- Grip of a pipette worked with one hand: the index finger carries it, the thumb presses.
- Datum: lower end, on the plunger's axis; x points to the ejector.
- The metering cartridge enters from below. Its base, 3 mm thick and reaching x = 19.8, seats upward at z = 5. Two 1.6 mm screws at (14.4, ±5.8) reach z = 12. Above, it is 18.1 mm wide, narrowing to 17.1 mm at its top, z = 59.3.
- The counter is read from the -x side through a pane 6 mm wide, z = 34.5 to 59.
- Thumbwheel: 16.2 mm across, z = 70.5 to 93.1, turned from front and back. Under it a lock ring, 16.4 mm across, z = 59.3 to 70.1, is slid up 2 mm from the same sides. The volume screw stops at z = 93.5.
- The push button, 21 mm across, sinks to z = 95.8.
- Ejector rod: 2.5 mm, sprung, at x = 16. Its button stops at z = 78.5. The pusher on its lower end, 6 mm wide and from x = 11 to 18.6, stops upward at z = 15.2.
- Loads: 35 N on either button; 60 N or more upward from loading tips.
- 70% ethanol, autoclaving at 121 °C; 5,000 a year.

The handle has to hold a whole mechanism and still be light, so it is one PP moulding at 0.9 g/cm³. Everything enters from its ends or through its bore. Cores can therefore form the hollows, drafted 0.6 degrees, and no joint runs through the grip.

A hook reaches 35.8 mm from the axis over the index finger, which takes the thumb's 35 N. That force also pulls the cartridge down on its two screws. They stand 14.4 mm off the axis, so the base pries on the bosses' far edges, at about x = 16.8: 35 × 16.8 / 2.4 = 245 N, or 123 N a screw, if the bore takes none of the tilt. Each screw has 7 mm of boss, 5.7 mm of it at full thread, so the PP is sheared at 123 / (π × 1.6 × 5.7) = 4.3 MPa, and it bears about 15. Tip loading pushes the other way, onto the step at z = 5, so the screws are spared the 60 N.

At the thumbwheel the body narrows to 13.6 mm, which leaves the wheel standing out by 1.1 to 1.3 mm on both sides. The roof at z = 93.5 is the volume screw's upper stop. Above it, a dish lets the push button sink in. A 2 mm floor with a 2.7 mm hole guides the ejector rod and carries its spring. Seven shallow grooves cross the grip.

The model, in FreeCAD:

```python
"""Handle."""

import FreeCAD as App
import Part
from FreeCAD import Vector
from math import copysign, cos, pi, radians, sin, sqrt, tan

DRAFT = 0.6
PLAY = 0.2  # running fits of mouldings
SCREW_PILOT = 1.3
LONG_SCREW = 10
ROD_D = 2.5
BUTTON_D = 21
THUMBWHEEL_D = 16.2
GRIP = [(0, -11.6, 21.5, 11.5), (7, -11.6, 21.6, 11.5), (14, -11, 21.9, 11.5), (22, -11, 22.3, 11.5), (32, -11.2, 23, 11.6),
        (44, -11.4, 23.8, 11.7), (56, -11.6, 24.3, 11.7), (66, -11.7, 24.1, 11.6), (74, -11.9, 23.7, 11.3), (80, -13, 23.2, 11),
        (84.5, -16, 22.6, 10.2), (88, -21, 22, 9.4), (91, -26.5, 21.5, 8.6)]
CROWN = [(-35.8, 81.4, 84.4, 1.5), (-34.8, 81.2, 87.4, 3.8), (-32, 83.8, 90.4, 6.4), (-28, 85.8, 92.8, 7.8), (-23, 86.5, 94.8, 8.6),
         (-16, 87.2, 96.6, 9.2), (-8, 89.6, 98, 10.6), (0, 90.2, 98.4, 11.5), (6, 90, 98, 11.1), (12, 89.4, 96.6, 9.8)]
WAIST, WAIST_AT, WINDOW_W, WINDOW_AT, WINDOW_H = 6.8, 60.5, 14.8, 61, 29.5
RIBS, RIB_AT, RIB_PITCH, RIB_X, RIB_DEPTH = 7, 5.6, 7.4, 6.4, 0.5
NOTCH_X = 10.6
SHOULDER_AT = 78.5
STEM_X0 = 13.3
STEM_X1 = 21.6
STEM_W = 10
BAY_R = 9.25
BAY_X = 12.4
BAY_H = 59.7
MOUTH_R = 10.1
MOUTH_H = 5
ROOF_AT = 93.5
FLOOR_T = 2
BOSSES = [(14.4, -5.8), (14.4, 5.8)]
PANE_W, PANE_H, PANE_X, PANE_AT, PANE_GROOVE = 6, 24.5, -10.8, 34.5, 10
BASE_T = 3
RING_RIM = 3.7
EJECT_X = 16
PUSHER_H = 31.5
RING_Z = 139
HANDLE_Z = 159
PUSHER_Z = RING_Z + RING_RIM

ORIGIN = Vector(0, 0, 0)
X, Y, Z = Vector(1, 0, 0), Vector(0, 1, 0), Vector(0, 0, 1)
DIAGONAL = Vector(1, 1, 1)  # a turn of 120 about it takes X to Y, Y to Z and Z to X


def ray(angle):
    return Vector(cos(radians(angle)), sin(radians(angle)), 0)


def corner(x, y, radius, angle):
    """A square corner as one point, or as the three points of its arc, which starts at the angle."""
    if not radius:
        return [Vector(x, y, 0)]
    centre = Vector(x, y, 0) - ray(angle + 45) * (radius * sqrt(2))
    return [centre + ray(angle + turn) * radius for turn in (0, 45, 90)]


def joined(corners):
    """The closed wire through the corners."""
    edges = []
    for points, following in zip(corners, corners[1:] + corners[:1]):
        if len(points) == 3:
            edges.append(Part.Arc(*points).toShape())
        edges.append(Part.LineSegment(points[-1], following[0]).toShape())
    return Part.Wire(edges)


def tangent_arc(start, end, tangent):
    """An arc that leaves its start along the tangent, a unit vector."""
    length = (end - start).Length
    chord = (end - start) * (1 / length)
    middle = start + (tangent + chord) * (length / 2 / (1 + tangent.dot(chord)))
    return Part.Arc(start, middle, end).toShape()


def prism(outline, z0, z1, taper=DRAFT):
    """The outline at z0, which narrows toward z1 by its taper."""
    wide = outline(0).translated(Vector(0, 0, z0))
    narrow = outline(abs(z1 - z0) * tan(radians(taper))).translated(Vector(0, 0, z1))
    return Part.makeLoft([wide, narrow], True, True)


# The outlines are functions of their inset.

def plate(x0, x1, y0, y1, left=0, right=0):
    """A rectangle with a radius at its left corners and another at its right ones."""
    def outline(inset):
        r0 = left - inset if left else 0
        r1 = right - inset if right else 0
        return joined([corner(x1 - inset, y1 - inset, r1, 0), corner(x0 + inset, y1 - inset, r0, 90),
                       corner(x0 + inset, y0 + inset, r0, 180), corner(x1 - inset, y0 + inset, r1, 270)])
    return outline


def block(x0, x1, y0, y1, z0, z1):
    return Part.makeBox(x1 - x0, y1 - y0, z1 - z0, Vector(x0, y0, z0))


def facets(across, sides=6):
    def outline(inset):
        radius = (across / 2 - inset) / cos(pi / sides)
        points = [ray(i * 360 / sides) * radius for i in range(sides)]
        return Part.makePolygon(points + points[:1])
    return outline


def oval(u0, u1, v0, v1, w, fullness):
    """A full oval section: fullness 2 is an ellipse."""
    points = []
    for k in range(16):
        p = ray((k + 0.5) * 22.5)
        p = p * (1 / (abs(p.x) ** fullness + abs(p.y) ** fullness) ** (1 / fullness))
        points.append(Vector((u0 + u1 + (u1 - u0) * p.x) / 2, (v0 + v1 + (v1 - v0) * p.y) / 2, w))
    curve = Part.BSplineCurve()
    curve.interpolate(Points=points, PeriodicFlag=True, Parameters=[float(k) for k in range(17)])
    return Part.Wire([curve.toShape()])


def bay(radius, right):
    """Section of the handle's main bay: round under the hook, square toward the ejector."""
    def outline(inset):
        r = radius - inset
        return joined([corner(right - inset, r, 3 - inset, 0),
                       [Vector(0, r, 0), Vector(-r, 0, 0), Vector(0, -r, 0)],
                       corner(right - inset, -r, 3 - inset, 270)])
    return outline


def pusher_bay(inset=0):
    return plate(2, 19.8 - inset, inset - 8.4, 8.4 - inset, right=6 - inset)


def pane(outside):
    """The opening through which the counter is read."""
    opening = prism(plate(PANE_AT, PANE_AT + PANE_H, -PANE_W / 2, PANE_W / 2, 0.5, 0.5), 7, -outside, 0)
    return opening.rotated(ORIGIN, Y, -90)


def pane_groove():
    """Section of the groove along the bay that takes the window's flanges."""
    return plate(-BAY_R - 0.05, -5, -PANE_GROOVE / 2, PANE_GROOVE / 2, 1.2)


def grip_body(inset=0):
    sections = [oval(x0 + inset, x1 - inset, inset - y, y - inset, z, 2.6) for z, x0, x1, y in GRIP]
    return Part.makeLoft(sections, True, False, False, 8)


def handle_form():
    """The handle's outside."""
    ribs = []
    for i in range(RIBS):
        z = RIB_AT + i * RIB_PITCH
        ribs.append(block(RIB_X, 30, -15, 15, z - 0.4, z + 0.4))
    spine = block(RIB_X - 0.6, RIB_X, -15, 15, RIB_AT - 0.4, RIB_AT + RIBS * RIB_PITCH)
    grooves = spine.fuse(ribs).removeSplitter().cut(grip_body(RIB_DEPTH))

    form = grip_body()
    form = form.makeFillet(0.8, [e for e in form.Edges if e.CenterOfMass.z < 0.1])
    form = form.cut(grooves)

    # the waist, where the thumbwheel stands out
    points = [Vector(-40, y, z) for y, z in ((WAIST, WAIST_AT + 6), (WAIST, 100), (13, 100), (13, WAIST_AT - 1))]
    arc = tangent_arc(points[0], points[-1], Vector(0, 0, -1))
    waist = Part.Face(Part.Wire(Part.makePolygon(points).Edges + [arc])).extrude(Vector(80, 0, 0))
    form = form.cut(waist).cut(waist.mirror(ORIGIN, Y))

    crown = Part.makeLoft([oval(-y, y, z0, z1, x, 3) for x, z0, z1, y in CROWN], True, False, False, 8)
    form = form.fuse(crown.rotated(ORIGIN, DIAGONAL, 120))

    window = plate(WINDOW_AT, WINDOW_AT + WINDOW_H, -WINDOW_W / 2, WINDOW_W / 2, 2.5, 5)
    for side in (-13, 13):
        form = form.cut(prism(window, side, 0).rotated(ORIGIN, Z, 90).rotated(ORIGIN, X, 90))
    return form


def handle_rooms():
    """The handle's hollows, by the side that each opens to."""
    lower = prism(pusher_bay(), 0, BAY_H)
    pilots = []
    for x, y in BOSSES:
        boss = prism(plate(-2.2, 6, -2.2, 2.2, left=2.1), BAY_H, 0)
        lower = lower.cut(boss.rotated(ORIGIN, Z, copysign(70, y)).translated(Vector(x, y, 0)))
        lower = lower.cut(prism(plate(x - 1.2, x + 1.2, y - 4.3, y + 4.3), BAY_H, PUSHER_Z + PUSHER_H - HANDLE_Z))  # the pusher's stop
        pilots.append(Part.makeCylinder(SCREW_PILOT / 2, MOUTH_H - BASE_T + LONG_SCREW + 1, Vector(x, y, 0)))
    lower = lower.fuse(pilots)
    # the handle's lower end, which the cartridge's base fills
    mouth = prism(bay(MOUTH_R, BAY_X + 0.4), -1, MOUTH_H).fuse(prism(pusher_bay(-0.2), -1, MOUTH_H)).removeSplitter()
    lower = lower.fuse(mouth).removeSplitter()
    main_bay = prism(bay(BAY_R, BAY_X), 0, BAY_H).fuse(prism(pane_groove(), 0, BAY_H)).removeSplitter()
    lower = lower.fuse(main_bay).removeSplitter()
    lower = lower.fuse(prism(facets(THUMBWHEEL_D + 0.7, 16), BAY_H, ROOF_AT)).removeSplitter()

    # the ejector button's notch, over a rounded shoulder
    points = [Vector(x, -13, z) for x, z in ((26, SHOULDER_AT - 4), (26, 102), (NOTCH_X - 0.3, 102),
                                             (NOTCH_X, SHOULDER_AT), (STEM_X1 - 1, SHOULDER_AT))]
    arc = tangent_arc(points[-1], points[0], X)
    upper = Part.Face(Part.Wire(Part.makePolygon(points).Edges + [arc])).extrude(Vector(0, 26, 0))
    stem = prism(plate(STEM_X0 - PLAY, STEM_X1 + PLAY, -STEM_W / 2 - PLAY, STEM_W / 2 + PLAY, 1, 4), SHOULDER_AT + 1, 37)
    upper = upper.fuse(stem).removeSplitter()
    upper = upper.cut(block(0, EJECT_X + 2.3, -6, 6, 0, BAY_H + FLOOR_T))  # the spring's floor; behind it the pocket cores the grip's back
    upper = upper.fuse(Part.makeCylinder((ROD_D + PLAY) / 2, FLOOR_T, Vector(EJECT_X, 0, BAY_H))).removeSplitter()
    upper = upper.fuse(prism(plate(NOTCH_X + 0.1, 15, -4.1, 4.1), SHOULDER_AT + 1, BAY_H + FLOOR_T)).removeSplitter()
    # dish for the push button
    points = [Vector(d / 2, 0, z) for d, z in ((0, ROOF_AT), (7.6, ROOF_AT), (7.7, 95.6), (14, 96.2),
                                               (BUTTON_D + 1, 99.6), (BUTTON_D + 2, 102), (0, 102))]
    dish = Part.Face(Part.makePolygon(points + points[:1])).revolve(ORIGIN, Z, 360)
    upper = upper.fuse(dish).removeSplitter()

    # cored from behind the ejector button
    points = [Vector(x, -6, z) for x, z in ((14, 84.6), (14, ROOF_AT + 0.15), (-17, ROOF_AT - 0.17), (-27, 90.4),
                                            (-27, 89.2), (-19, 89), (-12, 84.9))]
    hook = Part.Face(Part.makePolygon(points + points[:1])).extrude(Vector(0, 12, 0))
    hook = hook.common(prism(plate(-5, 5, 80, 100), 14, -26).rotated(ORIGIN, DIAGONAL, 120))
    return {"+X": hook, "-Z": lower, "+Z": upper, "-X": pane(PANE_X - 2)}


handle = handle_form()
for room in handle_rooms().values():
    handle = handle.cut(room)

result = handle
Part.show(result)
```
